- The operator turns this by hand, about 105° each way from centre, to shift the cross slide of a grinding fixture.
- It sits on a shaft end 11.96 mm in diameter that stands 15 mm out from the datum, a plane 0.1 mm behind the fixture's crank. The shaft has a flat 1 mm deep and 7 mm wide, centred 5 mm from the datum.
- The crank turns about the same axis. Its handle, 13 mm thick, stands 50 mm from the axis and runs alongside, so fingers need room between the two.
- Full hand torque is 3 N m. Hands are wet with coolant and oil.
- 1,000 a year.

Wet fingers need a rough rim, so the knob is turned from 11SMnPb30, which cuts cheaply, and its rim is knurled. Blackening gives some protection against rust.

The rim is 35 mm across and 11 mm wide. At 3 N m the fingers push with 3 / 0.0175 = 171 N, and 26 mm stays free between rim and crank handle.

A 22 mm neck, 12 mm long, holds the rim away from the crank and leaves the set screw open to a key. The M5 thread enters the neck's side 5 mm from its end, over the shaft's flat. From the flat to the neck's surface is 6 mm, so an M5 × 6 screw ends flush and nothing catches the hand.

The bore is blind and 16 mm deep, 1 mm more than the shaft needs, so the knob's place is set by the screw and not by the bore's floor.

CAD program (FreeCAD, mm):

```python
"""Feed knob."""

import FreeCAD as App
import Part
from FreeCAD import Vector

EDGE = 0.5  # usual chamfer
STUB_D = 12
KNOB_D, KNOB_T, KNOB_NECK, KNOB_L, KNOB_EDGE = 35, 11, 22, 23, 0.8
KNOB_BORE_L, KNOB_M, KNOB_SCREW_Z = 16, 5, 5


def turned(points):
    """Half section of a turned piece from (diameter, z) or (diameter, z, chamfer) corners."""
    corners = [Vector(d / 2, 0, z) for d, z, *_ in points]
    outline = []
    for i, (d, z, *edge) in enumerate(points):
        corner = corners[i]
        if edge:
            for neighbour in (corners[i - 1], corners[(i + 1) % len(corners)]):
                outline.append(corner + (neighbour - corner).normalize() * edge[0])
        else:
            outline.append(corner)
    return Part.Face(Part.makePolygon(outline + outline[:1]))


rim = KNOB_L - KNOB_T
section = turned([(STUB_D, 0), (KNOB_NECK, 0, EDGE), (KNOB_NECK, rim), (KNOB_D, rim, KNOB_EDGE), (KNOB_D, KNOB_L, KNOB_EDGE), (0, KNOB_L), (0, KNOB_BORE_L), (STUB_D, KNOB_BORE_L)])
# the rim's diamond knurl is rolled on the lathe and drawn plain
knob = section.revolve(Vector(0, 0, 0), Vector(0, 0, 1), 360)
screw = Part.makeCylinder(KNOB_M / 2, KNOB_NECK, Vector(0, 0, KNOB_SCREW_Z), Vector(0, 1, 0))
knob = knob.cut(screw)

result = knob
Part.show(result)
```
